This ring closes the output end of a robot gear and holds the upper half of its bearing's outer race. Datum: the seam on the housing, heights toward the output.

The housing centres it with a 96.97 mm spigot, 3.5 mm high, and offers sixteen M4 threads on a 105 mm circle. An O-ring of 1.5 mm cord lies in a groove round the spigot and seals against the ring. On that spigot stands a separate race ring, 97.02 mm outside, up to 9.5 mm; it is to be pressed in and carries the lower half of the race. The 32 crossed rollers are 8 mm in diameter, on an 82.5 mm pitch circle at 9.5 mm. A lip seal, 76 × 92 × 4.5 mm, closes the gap to the turning flange.

The arm passes at 22 mm, so the ring and its screw heads stay below that. Keep within 115 mm diameter, so that the heads of the robot's screws pass beside it. The tilting moment is 313 N m. We need 10,000 a year.

The worst roller presses with 4 × 313/(0.04125 × 32 × sin 45°) = 1,340 N, so the half race needs hardened and ground 100Cr6. The ring is turned all over.

One 97 mm bore does three jobs. It slips over the housing's spigot with 0.03 mm of play, it shuts in the grease against the spigot's O-ring, and it holds the race ring 0.02 mm tight. Both halves of the race are thus centred by the same surface. The bore ends at 9.5 mm in a flat ledge, from which the 45° flank rises.

The body is 113 mm across, which leaves 1.75 mm on each side of the 4.5 mm screw holes. Tilting pulls the worst screw with 2 × 313/(16 × 0.0525) = 745 N, little for an M4. The heads sit on a shoulder at 17 mm, so they end at 21 mm, under the arm. Inside them a narrower rim, 97 mm outside, rises to 21.7 mm round the seal's 92 mm seat.

CAD program (build123d, mm):

```python
"""Cup 32 outer ring. z points toward the output, and the seam on the housing lies at z = 35."""

from math import cos, radians, sin, sqrt
from types import SimpleNamespace as Sizes
from build123d import *

TIP = 0.5
RING_TIP = 0.3
HEEL = 0.1  # in modules, the tips at the teeth's inner end: they lift less there, and full ones would clash as they leave the mesh
BALL_PLAY = 0.02  # in a flexible bearing as it is sold; the fits on both its rings take up half of that play or more
RACE_GAP = 0.5  # from the rollers' pitch circle to each ring
ROLLER_PLAY = 0.0  # in the V: the rollers are picked from graded ones, to a light preload
RELIEF_W = {4: 1, 5: 1, 7.5: 1.5, 8: 1.5, 9: 2}
SEAL_SINK = 0.3  # a lip seal lies this far under the face
SNUG = 0.01
EDGE = 0.5
FINE = 0.3
CLEAR = {2: 2.4, 2.5: 2.9, 3: 3.4, 4: 4.5, 5: 5.5, 6: 6.6, 8: 9.0}  # ISO 273, medium


def gear_set(m, teeth, lift, bore, lead, cam_d, press, width, ball, corner, balls=23):
    """One frame size. Flexspline: module, teeth, lift over the balls in modules, bore and its lead-in. Flexible bearing: bore, fit, width, ball, corner radius and number of balls."""
    r, section = m * teeth / 2, (bore - cam_d) / 2
    return Sizes(
        module=m, teeth=teeth, ring_teeth=teeth + 2, pitch_r=r, lift=lift * m, bore_r=bore / 2, seat_r=(bore - SNUG) / 2, lead=lead,
        tip_r=r + TIP * m, heel_r=r + HEEL * m, ring_tip_r=r + RING_TIP * m,
        wave=lift * m + BALL_PLAY - (press + SNUG) / 2,  # the cam's: the bearing's play takes from the lift, and its two fits add to it
        cam_r=cam_d / 2, press=press, width=width, ball=ball, balls=balls, corner=corner, ball_r=(bore + cam_d) / 4, land=(section - ball) / 2 + ball / 12)


GEAR_32 = gear_set(m=0.4, teeth=200, lift=0.95, bore=77.6, lead=0.2, cam_d=58, press=0.02, width=12, ball=7.5, corner=0.6)


def race(pitch_d, z, roller, count, skin):
    """A crossed roller race: a square standing on its corner, which reaches so far from its middle."""
    # A full complement, with no spacers: the rollers have some room round the race, but no further one goes in
    # skin is the depth to which the raceways are induction hardened before they are ground
    return Sizes(r=pitch_d / 2, z=z, roller=roller, count=count, inner_r=pitch_d / 2 - RACE_GAP, outer_r=pitch_d / 2 + RACE_GAP,
                 reach=(roller + ROLLER_PLAY) / sqrt(2), relief=RELIEF_W[roller], skin=skin)


def circle(d, count, size, start=0.0, **more):
    """A bolt circle for screws of that size, with its first hole at the angle start."""
    return Sizes(r=d / 2, count=count, size=size, start=start, **more)


CUP_32 = Sizes(
    name="Cup 32", gear=GEAR_32, d=138, flange=12, pilot_d=90, foot=-5, drum_d=113, seam=35, shoulder=52, rim_d=97, top=57,
    mouth=-3, band=16.5, wall=0.45, bend=2, room_d=86, boss_d=54, boss=2.7, boss_top=34, spigot_d=97, spigot=3.5, spigot_cord=1.5,
    race=race(82.5, 44.5, 8, 32, skin=1.1), output_d=76, face_d=70, seal_d=92, seal_w=4.5, output_bore=26, clamp=4,
    mounts=circle(125, 12, 6), mount_threads=circle(125, 12, 6, 15), ring_screws=circle(105, 16, 4, length=25),
    outputs=circle(55, 8, 10, depth=14), boss_screws=circle(40, 8, 8, 22.5, length=20),
    hub_d=26, hub_bore=14, key=(5, 2.3), rated=178, peak=433, tilt=313, rpm=4800, grams=3200)


def half_section(corners):
    """The face to revolve, through corners (r, z). A third number chamfers that corner, or rounds it if it is negative."""
    with BuildSketch() as section:
        with BuildLine():
            Polyline(*[c[:2] for c in corners], close=True)
        make_face()
        for r, z, size in (c for c in corners if len(c) == 3):
            corner = section.vertices().sort_by_distance((r, z, 0))[0]
            if size > 0:
                chamfer(corner, size)
            else:
                fillet(corner, -size)
    return Plane.XZ * section.sketch


def half_vee(race, side):
    """Mouth and root of the upper (side = 1) or lower (-1) flank of a split outer raceway."""
    return (race.outer_r, race.z + side * (race.reach - RACE_GAP)), (race.r + race.reach, race.z)


def angles(c):
    return [c.start + 360 * k / c.count for k in range(c.count)]


def spots(c):
    return [(c.r * cos(radians(a)), c.r * sin(radians(a))) for a in angles(c)]


def on(c, z, way=1):
    """The places of a bolt circle on a face at z that looks up (way = 1) or down (-1)."""
    return [Location((x, y, z), (0 if way > 0 else 180, 0, 0)) for x, y in spots(c)]


def cup_ring_section(u):
    seat, rim_top, (mouth, root) = u.top - SEAL_SINK * 2 - u.seal_w, u.top - SEAL_SINK, half_vee(u.race, 1)
    return [(u.spigot_d / 2, u.seam, EDGE), (u.drum_d / 2, u.seam, FINE), (u.drum_d / 2, u.shoulder, FINE), (u.rim_d / 2, u.shoulder, -EDGE),
            (u.rim_d / 2, rim_top, FINE), (u.seal_d / 2, rim_top, FINE), (u.seal_d / 2, seat, -EDGE), (u.race.outer_r, seat), mouth, root, (u.spigot_d / 2, u.race.z, -EDGE)]


u = CUP_32

with BuildPart() as ring:
    revolve(half_section(cup_ring_section(u)), Axis.Z)
    with Locations(*on(u.ring_screws, u.shoulder)):
        Hole(CLEAR[u.ring_screws.size] / 2)

result = ring.part
```
